The plastic cover of a bench dispenser hinges at the rear. Its front edge hangs free before a steel wall, just below the keypad, and needs something to rest on and to keep it from bowing forward. Datum: the wall's front face, midway between two M3 nuts that sit in the wall 9 mm apart, side by side.

- Cover: lower edge 9 mm above the datum; the 2.5 mm thick front wall lies 1 to 3.5 mm ahead of the steel.
- Closing: the edge comes straight down into place, and must lift out freely.
- Load: key presses of up to 3.5 N.
- Room: a moving carriage passes 9.5 mm below the datum, and 9.2 mm ahead of the wall.
- Surroundings: reagent splashes, wiped with ethanol.
- Quantity: 500 a year.

What the cover needs is a step: a shelf below its edge and a lip before it. The block is milled from acetal, which stands ethanol and lets the edge slide into place.

The shelf is 34 mm wide and ends 0.3 mm under the cover. The cover therefore closes on its own seat, and touches the block only when someone presses on the panel. The lip stands 0.5 mm ahead of the cover and overlaps it by 2 mm: enough to stop it bowing out, yet short enough for it to lift free.

The body is 5.5 mm deep and the lip reaches 9 mm from the wall, just short of the carriage's path. The lip's underside rises toward the middle.

Two plain 3.4 mm holes take the screws from the front, so the block can be changed without opening the housing.

The part in CadQuery (millimetres):

```python
"""Guide block."""

import cadquery as cq

SEAM_Z = 93
WALL_Y = 3.5  # from the steel wall's face, at y = 0, to the front of the cover
GUIDE_Z = 84
GUIDE_HOLES = (-4.5, 4.5)

bottom, top = -6, SEAM_Z - GUIDE_Z - 0.3

block = (
    cq.Workplane("XZ")
    .moveTo(0, (bottom + top) / 2)
    .rect(34, top - bottom)
    .pushPoints([(x, 0) for x in GUIDE_HOLES])
    .circle(3.4 / 2)
    .extrude(WALL_Y + 2)
)

roof = (
    cq.Workplane("XZ")
    .workplane(offset=WALL_Y + 0.5)
    .polyline([(-17, 3), (0, 8), (17, 3), (17, 11), (-17, 11)])
    .close()
    .extrude(5)
    .edges("|Y")
    .edges(cq.selectors.NearestToPointSelector((0, -WALL_Y - 3, 8)))
    .fillet(6)
)

result = block.union(roof)
```
